- Lever by which one hand locks a lathe tool post. Lengths count outward from the shoulder that seats in the hub, 24 mm from the post's axis; the lever rises 12°.
- Hub: socket 16 mm across and 3 mm deep outside the shoulder, M14 × 1 inside it. A fixed sleeve lies behind the thread, so nothing may reach further in than 9.9 mm.
- Grip: 33 mm long, 18 mm across at its foot, with a blind M10 × 1.5 hole 25 mm deep.
- A 100 N pull at the grip's middle must give at least 13.5 N m about the post's axis. The grip's end may reach 200 mm from that axis.
- Used many times a day; hardest pull 250 N. Screwed in with 25 N m.
- Oil and coolant.
- 3,000 a year.

The torque needs at least 135 mm of radius at the hand, and the reach allows more. A length of 126 mm between shoulders puts the hand at 163 mm and gives 16.3 N m.

The weak section is the relief behind the M14 thread, 12.6 mm across. There 250 N × 142.5 mm bends it with 181 MPa, before the notch is counted. So the bar is toughened 42CrMo4 and the relief has R0.6 corners; its fatigue life is still to be tested. A 15.97 mm spigot fits the hub's socket and takes part of the bending.

It is turned all over from 18 mm bar and blackened: 16 mm bright bar, at h9 to h11, may be 0.04 to 0.11 mm undersize, too thin for the 15.97 mm spigot. The inner stub is 9.6 mm long and stays clear of the sleeve. The outer stub of 23 mm stops 2 mm short of the bottom of the grip's hole. Two flats, 14 mm apart, take a spanner for tightening.

CAD program (build123d, mm):

```python
"""Handle. The shoulder that seats in the hub lies at z = 0."""

from build123d import *

RELIEF_LONG, RELIEF_UNDER = 1.6, 1.4
HANDLE_D, HANDLE_L, HANDLE_EDGE = 16, 126, 0.5
SPIGOT_D, SPIGOT_L, SPIGOT_EDGE = 15.97, 3.5, 0.2
FLATS_AF = 14
FLATS_L = 12
FLATS_FROM = 7.5
HANDLE_THREAD, HANDLE_PITCH, HANDLE_STUB, HANDLE_NECK_R = 14, 1, 9.6, 0.6
GRIP_THREAD = 10
GRIP_PITCH = 1.5
GRIP_STUB = 23


def relief_l(pitch):
    return RELIEF_LONG * pitch


def relief_d(thread, pitch):
    return thread - RELIEF_UNDER * pitch


def stub(thread, pitch, shoulder, end):
    """(r, z) of a threaded end, from its shoulder to its tip: relief, thread, lead-in."""
    way = 1 if end > shoulder else -1
    r, neck, start = thread / 2, relief_d(thread, pitch) / 2, shoulder + way * relief_l(pitch)
    return [(neck, shoulder), (neck, start), (r, start), (r, end - way * (r - neck)), (neck, end)]


with BuildPart() as handle:
    with BuildSketch(Plane.XZ) as section:
        Polygon((0, -HANDLE_STUB), *stub(HANDLE_THREAD, HANDLE_PITCH, 0, -HANDLE_STUB)[::-1],
                (SPIGOT_D / 2 - SPIGOT_EDGE, 0), (SPIGOT_D / 2, SPIGOT_EDGE), (SPIGOT_D / 2, SPIGOT_L),
                (HANDLE_D / 2, SPIGOT_L + SPIGOT_EDGE), (HANDLE_D / 2, HANDLE_L),
                *stub(GRIP_THREAD, GRIP_PITCH, HANDLE_L, HANDLE_L + GRIP_STUB),
                (0, HANDLE_L + GRIP_STUB), align=None)
        chamfer(section.vertices().group_by(Axis.X)[-1].sort_by(Axis.Y)[-1], HANDLE_EDGE)
        neck = [v for v in section.vertices() if abs(2 * v.X - relief_d(HANDLE_THREAD, HANDLE_PITCH)) < 0.01]
        fillet(ShapeList(neck).sort_by(Axis.Y)[-2:], HANDLE_NECK_R)
    revolve(axis=Axis.Z)
    with BuildSketch(Plane.XY.offset(FLATS_FROM)):
        Circle(HANDLE_D)
        Rectangle(2 * HANDLE_D, FLATS_AF, mode=Mode.SUBTRACT)
    extrude(amount=FLATS_L, mode=Mode.SUBTRACT)

result = handle.part
```
